Five hundred of these covers are made a year. Each closes the rear of a mains-powered housing and is removed for repairs. From the machine's output axis, x toward the fingers and z up, the housing's rim spans x -185 to 52 and z -70 to 70.5, with its top falling 15 degrees toward the arm from x -29; its wall is 2.5 mm and leans in by 3 degrees from the rim. M4 threads wait 6 mm inside the rim plane at (-132, -43), (-132, -11), (20, 28) and (0, -32). A snap-in IEC C14 inlet at (-158, -17) needs a 27.5 x 47.5 mm opening in a 2 mm panel. About 10 W of heat must escape, and no finger may get in.

The cover must insulate, resist flame and match the housing, so it is moulded in ABS V0 as a flat 2.5 mm plate that follows the rim.

A lip 1.5 mm thick and 3 mm high enters the housing with 0.3 mm of play at the rim, which the wall's lean narrows to 0.14 mm at the lip's end. It locates the cover and stops the rim from bowing inward. The threads lie 6 mm deeper than the rim, so a flat plate would bend when screwed down. Four cups, about 13 mm across, reach in to the threads and stand on them. They also sink the screw heads below the surface.

Around the inlet's opening the plate is thinned to 2 mm where the snaps grip. Ten upright slots, 20 x 3 mm, sit high on the cover, where warm air gathers, and are too narrow for a finger. All features open in the mould's direction, so two plain halves make it.

CAD program (CadQuery, mm):

```python
"""Back cover. x is toward the fingers and y is up, with the output axis at (82, 209); z runs from the rim plane into the housing."""

import math
import cadquery as cq

RIM_Y = 106
WALL = 2.5
LEFT, RIGHT, SOLE, CROWN, RIDGE_X, CHIN_X = -103, 134, 141.5, 279.5, 53, 36
SLOPE, CHIN = 15, 10.5
HOOD = (
    (LEFT, SOLE, 19),
    (CHIN_X, SOLE, 60),
    (RIGHT, SOLE + (RIGHT - CHIN_X) * math.tan(math.radians(CHIN)), 19),
    (RIGHT, CROWN, 46),
    (RIDGE_X, CROWN, 60),
    (LEFT, CROWN - (RIDGE_X - LEFT) * math.tan(math.radians(SLOPE)), 23),
)
PLINTH = ((-95, 139, 11), (132, 139, 11), (132, 190, 11), (-95, 190, 11))
COVER_LIP, COVER_LIP_T, COVER_PLAY, CUP_D = 4, 1.5, 0.3, 13  # back cover
VENT_AT, VENT, VENT_PITCH, VENTS = (12, 236), (3, 20), 7, 10
INLET_AT, INLET_CUT, INLET_PANEL = (-76, 192), (27.5, 47.5), 2  # IEC 60320 C14 snap-in cut-out
AXIS_X, AXIS_Z = 82, 209
REAR_Y = 100
SHELF_NUTS = [(-50, 166), (-50, 198)]
ANCHOR_SCREWS = [(-20, 28), (0, -32)]
COVER_SCREWS = SHELF_NUTS + [(AXIS_X - x, AXIS_Z + y) for x, y in ANCHOR_SCREWS]


def outline(corners, height, inset=0):
    """A plate through corners (x, y, radius), drawn in by inset."""
    profile = cq.Workplane("XY").polyline([c[:2] for c in corners]).close()
    if inset:
        profile = profile.offset2D(-inset)
    plate = profile.extrude(height)
    for x, y, radius in corners:
        corner = cq.selectors.NearestToPointSelector((x, y, height / 2))
        plate = plate.edges(corner).fillet(radius - inset)
    return plate


def rim(height, inset=0):
    return outline(HOOD, height, inset).union(outline(PLINTH, height, inset))


cup = RIM_Y - REAR_Y
lip = rim(COVER_LIP - 1, WALL + COVER_PLAY).cut(rim(COVER_LIP - 1, WALL + COVER_PLAY + COVER_LIP_T))
cover = rim(WALL).translate((0, 0, -WALL)).union(lip)

screws = cq.Workplane("XY").pushPoints(COVER_SCREWS)
boss = cq.Solid.makeCone(CUP_D / 2 + 0.3, CUP_D / 2, cup)
recess = cq.Solid.makeCone(CUP_D / 2 - 1.7, CUP_D / 2 - 2, cup, cq.Vector(0, 0, -WALL))
cover = (
    cover.union(screws.eachpoint(lambda loc: boss.moved(loc)))
    .cut(cq.Workplane("XY").pushPoints(COVER_SCREWS).circle(2.25).extrude(cup, both=True))
    .cut(screws.eachpoint(lambda loc: recess.moved(loc)))
)

vents = (
    cq.Workplane("XY", origin=(*VENT_AT, 0))
    .rarray(VENT_PITCH, 1, VENTS, 1)
    .slot2D(VENT[1], VENT[0], 90)
    .extrude(-WALL)
)
inlet = cq.Workplane("XY", origin=(*INLET_AT, 0)).rect(*INLET_CUT).extrude(-WALL).edges("|Z").fillet(2)
# thinner where the inlet snaps in
panel = (
    cq.Workplane("XY", origin=(*INLET_AT, 0))
    .rect(INLET_CUT[0] + 6, 20)
    .extrude(INLET_PANEL - WALL)
    .edges("|Z")
    .fillet(2)
)

result = cover.cut(vents).cut(inlet).cut(panel)
```
